An autosampler's needle rises and falls 54 mm on this slider, which runs between two frame plates 72 mm apart and stops against them, thousands of times a year without lubrication. Taking the lift spindle's axis as datum, two 5 mm ground rods stand 11 mm to either side, the frame's back wall is 13 mm behind, a round bronze nut 10 across and 12 long drives the slider, and the needle's axis is 15 mm forward and 36 mm to the left. The needle hangs in a hub with a 7.94 mm stem, a collar 11.93 across at its lower end and a clip 15.5 mm above the collar's upper face; when the needle meets its seat the slider must run on 1.5 mm, closing a spring 11 mm across, above the collar, to a length of 10.5 mm and 20 N, with the tip 44 mm below the slider and a seat mouth 3.5 mm wide; 1,500 are built yearly.

Acetal slides on ground steel without oil, so the block guides itself and needs no bushes. It is milled from solid.

Height follows from the stops: 72 mm between the plates less 54 mm of travel leaves 18 mm. The rod bores are 5.08 mm. Over 18 mm of guide that play lets the needle's tip sway about 0.3 mm; twist between the rods and the hub's own play may bring it to 0.7 mm, which the 3.5 mm mouth of the seat still catches.

The needle's offset of 39 mm turns its 20 N into 780 N mm of tilt. Over the guide's length this is a pair of 43 N forces, light work for two rods.

The hub runs in an 8 mm bore. From below, a 12 mm bore 14.5 mm deep takes spring and collar and leaves a 3.5 mm roof. With the spring at 10.5 mm, the clip then stands exactly 1.5 mm above the slider, which is the overtravel asked for.

The nut is pressed into a 9.92 mm hole.

The part in OpenSCAD (millimetres):

```openscad
// Needle slider. Origin: in the rear face of the frame's back wall, at the height of the slider's underside.
// The lift spindle's axis stands at x = -19, y = 0; -x points forward and +y to the left.

$fn = 96;
eps = 0.01;

CASE_X = [70, 419];
PANEL = CASE_X[0];
FRAME_H = 84;
FRAME_T = 6;
SPINDLE_X = -19;
ROD_Y = 11;
ROD_D = 5;
LEAD_NUT = [10, 12];
NEEDLE_FRAME = [PANEL, -72, 86];
NEEDLE_AT = [36, -36];
NEEDLE_LIFT = 54;
HUB_COLLAR = 2;
HUB_GROOVE = 17.5;
HUB_SPRING_L = 10.5;
OVERTRAVEL = 1.5;  // the slider runs on after the needle has seated; the spring then gives 20 N

RODS = [[SPINDLE_X, -ROD_Y], [SPINDLE_X, ROD_Y]];

high = FRAME_H - 2 * FRAME_T - NEEDLE_LIFT;
x = NEEDLE_AT[0] - NEEDLE_FRAME[0];
y = NEEDLE_AT[1] - NEEDLE_FRAME[1];

module pad(u, v, depth) {
    translate([u[0], v[0], 0])
        cube([u[1] - u[0], v[1] - v[0], depth]);
}

// Bores from the underside up to depth.
module holes(d, depth, at) {
    for (p = at)
        translate([p[0], p[1], -eps])
            cylinder(d = d, h = depth + eps);
}

module slider_bores(high) {
    holes(ROD_D + 0.08, high, RODS);
    holes(LEAD_NUT[0] - 0.08, high, [[SPINDLE_X, 0]]);
}

module slider() {
    difference() {
        pad([x - 10, -FRAME_T - 1], [-17, y + 9], high);
        slider_bores(high + eps);
        holes(8, high + eps, [[x, y]]);
        holes(12, high + OVERTRAVEL - HUB_GROOVE + HUB_COLLAR + HUB_SPRING_L, [[x, y]]);
    }
}

slider();
```
